Each rear corner of a cabinet's steel shell needs an anchor for a filter clamp that works as a lever, which makes 4,000 anchors a year. The clamp ends in a flat upright tail, 3 mm thick and 30 mm high, centred 38 mm from the side wall and reaching to 9.5 mm from the back wall; it must be held down 43.5 mm from the back wall against a lift of 419 N, and tilt there by 10° when the clamp's front is raised. From 49.5 mm outwards the tail grows deeper, so nothing may stand there, and the corner lies in the cabinet's unfiltered air and is gassed before service.

The anchor must hold a tail from above and leave its end free behind. An L-shaped bracket across the corner does both: one leg spans from the side wall, the other returns to the back wall, and each is welded along a 70 mm edge. It is laser cut and bent once from 3 mm 304, which can be welded to the shell and bears the gassing.

- **Slot height:** tilted by 10°, the tail needs 30 / cos 10° + 3 × tan 10° = 31 mm, so the slot is 31.5 mm high.
- **Slot width:** 7 mm leaves 2 mm on each side of the tail, for welding tolerances.
- **Strength:** the tail presses on 3 × 3 mm of the slot's upper edge, 419 / 9 = 47 MPa, with 19 mm of metal above it.
- **Symmetry:** the slot is at mid-height, so the same piece turned over fits the other corner.

CAD program (build123d, mm):

```python
"""Pivot bracket. Welded across the shell's right rear corner; a tail of the clamp lies in its slot.

x runs from the cabinet's middle (the side wall's inner face is at 598.5), y from the back wall's outer face
(its inner face is at -1.5), z from the slot's middle.
"""

from itertools import pairwise
from build123d import *

T = 1.5
T_FRAME = 3
HALF = 600
INSIDE = HALF - T
SUPPLY = (1118, 508, 76)
CLAMP_X = SUPPLY[0] / 2 + 3
PIVOT_Y = -45
TAIL_SLOT = (7, 31.5)
CUT = Mode.SUBTRACT


def folded(*points, t=T, r=None):
    """Sketches the section of a folded sheet. It lies left of the line through the points; r: inside radii."""
    line = [Vector(p) for p in points]
    left = [(b - a).normalized().rotate(Axis.Z, 90) for a, b in pairwise(line)]
    other = [p + (m + n) * (t / (1 + m.dot(n))) for p, m, n in zip(line, left[:1] + left, left + left[-1:])]
    with BuildSketch() as section:
        Polygon(*line, *other[::-1], align=None)
        for k, radius in enumerate(r or [t] * (len(line) - 2), 1):
            corners = (other[k], line[k]) if left[k - 1].cross(left[k]).Z > 0 else (line[k], other[k])
            for corner, size in zip(corners, (radius, radius + t)):
                fillet(section.vertices().sort_by_distance(corner)[0], size)
    add(section.sketch)


with BuildPart() as bracket:
    with BuildSketch():
        folded((CLAMP_X - 24, -T), (CLAMP_X - 24, PIVOT_Y), (INSIDE, PIVOT_Y), t=T_FRAME)
    extrude(amount=35, both=True)
    with Locations((CLAMP_X - T_FRAME / 2, PIVOT_Y)):
        Box(TAIL_SLOT[0], 4 * T_FRAME, TAIL_SLOT[1], mode=CUT)

result = bracket.part
```
